Each motor of a desktop robot arm is clamped to a plastic wall 2.4 mm thick by four M3 screws on a 31 mm square, and threads are needed behind the wall for each pair of them. The wall has slots 3.4 mm wide for the screws, at 45°, because the motor slides 1.5 mm each way to tension its belt; behind them lies a channel at least 8.4 mm wide and 1.8 mm high, entered from one end and out of a spanner's reach. The screws are tightened to 0.2 N m, about 330 N each, and the warm plastic should see no more than 4 MPa; an arm takes six, so 600 a year.

Loose nuts would turn in the channel and bear on little more than the slots' edges. One strip with both threads can't turn, and it spreads the load.

It is 37 mm long and 6 mm wide. Less the slots, about 182 mm² rests on the plastic, so two screws make 660 / 182 = 3.6 MPa on average. But the strip is too thin to share the load so evenly. The screws sit 3 mm from its ends and the middle of each half 9.25 mm, so an even spread would bend it with 330 × 6.25 = 2060 N mm. That is over 900 MPa, and stainless sheet yields near 210 MPa. Up to there it spreads each screw's load over about 9 mm of its length, or 33 mm² without the slot, which makes 10 MPa. At 0.2 N m it misses the 4 MPa by a factor of 2.5, and no strip that fits the channel cures that. A harder steel wouldn't yield, but under an even load the strip's middle would lift by some 0.6 mm, and the plastic gives only a few hundredths. So the lead engineer has to choose before any are made: keep the 0.2 N m and have a wall that bears 10 MPa when warm, such as one of aluminium, or keep the plastic and lower the torque. It would have to come down to 0.06 N m, which gives 100 N a screw and about 3 MPa. That is on top of what it takes to turn the screw against its nylon locking patch, or the driver stops before the screw clamps. At a friction of 0.2 the four screws would then still grip the motor with some 80 N, against about 55 N of belt pull along the slots. That margin is gone once the warm plastic has let go of a third of the clamp, so the screws would have to be tightened again after the first hours of running. The width leaves 1.2 mm of channel on each side, enough for the strip to follow the motor, which moves 1.06 mm across it. The motor moves as far along it, but the base motor's channel leaves only 0.8 mm at its closed end, where the motor would stop short of its slack end. So the base housing's designer is asked to make that end 0.4 mm deeper, which leaves 1.2 mm, and the strip keeps its length.

At 1.5 mm thick it slides into the 1.8 mm channel and still gives three turns of M3 thread, which is enough in stainless steel at this torque. The blank is cut from sheet by laser, with 1.5 mm corners that don't catch on the way in. The holes are drilled and tapped in a jig, 31 mm apart.

The model, in CadQuery, draws only the strip:

```python
"""Nut strip. Tapped M3 for two motor screws"""

import cadquery as cq

MOTOR_HOLES = 31
STRIP_L, STRIP_W, STRIP_T, STRIP_R = MOTOR_HOLES + 6, 6, 1.5, 1.5     # nut strip for two motor screws

result = (
    cq.Workplane("XY")
    .box(STRIP_L, STRIP_W, STRIP_T, centered=(True, True, False))
    .edges("|Z")
    .fillet(STRIP_R)
    .faces(">Z")
    .workplane(origin=(0, 0, STRIP_T))
    .pushPoints([(-MOTOR_HOLES / 2, 0), (MOTOR_HOLES / 2, 0)])
    .hole(3)
)
```
